Three stacked pieces of a toy helicopter must be held by one fastener that a child pushes in and pulls out: tail boom on top, floor beam in the middle, leg-axle block below.

Zero is the joint between boom and floor beam. The boom fills 0.1 to 7.9 mm above it. The floor beam fills 0.1 to 7.9 mm below, and the block 8.1 to 15.9 mm below. Each has a 4.9 mm hole on one line, with a counterbore 6.2 mm across and 0.8 mm deep in both faces. Over the last 1 mm before each counterbore the hole widens to 5.0 mm.

A finger on the tail levers the boom up off the floor beam with 13 N at this point. The joints shouldn't rattle. The fastener must not stand out beyond the stack. Needed: 500,000 a year.

A split pin does this without tools. It is acetal, which springs back after the lips are squeezed. The 5.8 mm collar, 1.8 mm wide, fills the two counterbores that face each other at zero. One layer's length of pin goes up and two go down, 23.8 mm in all, flush with the stack.

At each tip a 1.4 mm slit makes two arms. Their lips stand 0.3 mm a side over the bore and spring into the last counterbore with 0.15 mm to spare. Ridges 0.04 mm tight in all three holes stop the rattle. A closed slot lets those in the middle layer spring. In the boom the ridges should hold about 10 N and the lips about 20 N, so the lips must help against the 13 N; this has to be tested.

The pin is moulded lengthwise, with two slides in its bore. The long side's bore tapers from 3.2 to 2.8 mm so that its slide draws. The gate sits on a flat of the collar, 0.6 mm under the counterbore's wall.

The model, in CadQuery:

```python
"""Long pin, along x. Zero is the joint between boom and floor beam, and positive x points down."""

import cadquery as cq

U = 8
PLAY = 0.2
BORE, SEAT, SEAT_DEPTH = 4.9, 6.2, 0.8
PIN, PIN_BORE, COLLAR, LIP = 4.8, 3.2, 5.8, 5.5
GATE_POCKET, GATE_SINK = 2.4, 0.6  # length of the cut for the collar's flat, and the flat's depth under the seat's wall
GATE_FLAT = SEAT / 2 - GATE_SINK  # from a pin's axis to the flat on its collar
GRIP = 0.04  # of the pin's ridges in a bore, on diameter
RIDGE_START, RIDGE_END, RIDGE_LEAD = 1.95, 6.6, 0.2  # along a pin, from its collar's middle
RIDGES_INSIDE, RIDGES_OUTSIDE = 3.1, 3.9  # across its slit
LIP_BACK, LIP_LAND, LIP_LEAD = 0.35, 0.05, 0.35  # a lip stands clear of its seat's floor when the collar is home
PIN_SLIT, PIN_SLIT_LENGTH = 1.4, 6.25
LONG_BORE_ROOT = 2.8
SOCKET_FLOOR = 0.5


def slit(x, length):
    """The room of a slit along x, centred at this x: right through along z."""
    return cq.Workplane("XY", origin=(x, 0, 0)).slot2D(length, PIN_SLIT).extrude(U, both=True)


def ridges():
    """Four friction ridges along x, two on each half of a split pin, for the layer that begins at x = 0."""
    return (
        bore(RIDGE_START, RIDGE_END, BORE + GRIP)
        .edges("%CIRCLE")
        .chamfer(RIDGE_LEAD)
        .intersect(cq.Workplane("XY").box(2 * U, RIDGES_OUTSIDE, U))
        .cut(cq.Workplane("XY").box(2 * U, RIDGES_INSIDE, U))
    )


def pin_end(layers=1):
    """A solid split pin along x from the joint between two layers. Each lip is as round as the shank, set off to one side, so that it closes into the bore."""
    tip, rise = layers * U - PLAY / 2, (LIP - PIN) / 2
    crest = tip - LIP_LEAD - LIP_LAND
    lip = (
        cq.Workplane("XY", origin=(0, rise, 0))
        .polyline([
            (crest - 2 * LIP_BACK, 0),
            (tip, 0),
            (tip, PIN / 2 - rise - PLAY / 4),
            (crest + LIP_LAND, PIN / 2),
            (crest, PIN / 2),
            (crest - 2 * LIP_BACK, PIN / 2 - 2 * LIP_BACK),
        ])
        .close()
        .revolve(360, (0, 0, 0), (1, 0, 0))
    )
    end = (
        lip.mirror("XZ", union=True)
        .union(bore(0, tip, PIN))
        .union(bore(0, SEAT_DEPTH + PLAY / 2, COLLAR))
    )
    for k in range(layers):
        end = end.union(ridges().translate((k * U, 0, 0)))
    end = end.cut(slit(tip, 2 * PIN_SLIT_LENGTH))
    if layers > 1:  # a slot lets the first layer's ridges spring
        end = end.cut(slit(U / 2, U - 2 * (SEAT_DEPTH + PLAY)))
    return end


def bore(start, end, diameter=PIN_BORE):
    """The room of a round hole along x."""
    return cq.Workplane("YZ", origin=(start, 0, 0)).circle(diameter / 2).extrude(end - start)


def long_bore():
    """The drafted bore of a two-layer pin, from its collar to its tip."""
    length = 2 * U + SOCKET_FLOOR + PLAY
    return (
        cq.Workplane("XY")
        .polyline([(0, 0), (length, 0), (length, PIN_BORE / 2), (0, LONG_BORE_ROOT / 2)])
        .close()
        .revolve(360, (0, 0, 0), (1, 0, 0))
    )


def collar_flat():
    """The room of a flat on a pin's collar, where the gate's vestige stays clear of the seat."""
    return cq.Workplane("XY").workplane(offset=GATE_FLAT).rect(GATE_POCKET, U).extrude(U)


# Runs from the boom through the floor beam, and snaps into the leg-axle block under it
result = (
    pin_end(layers=2)
    .union(pin_end().rotate((0, 0, 0), (0, 0, 1), 180))
    .cut(bore(-U, 0))
    .cut(long_bore())
    .cut(collar_flat())
)
```
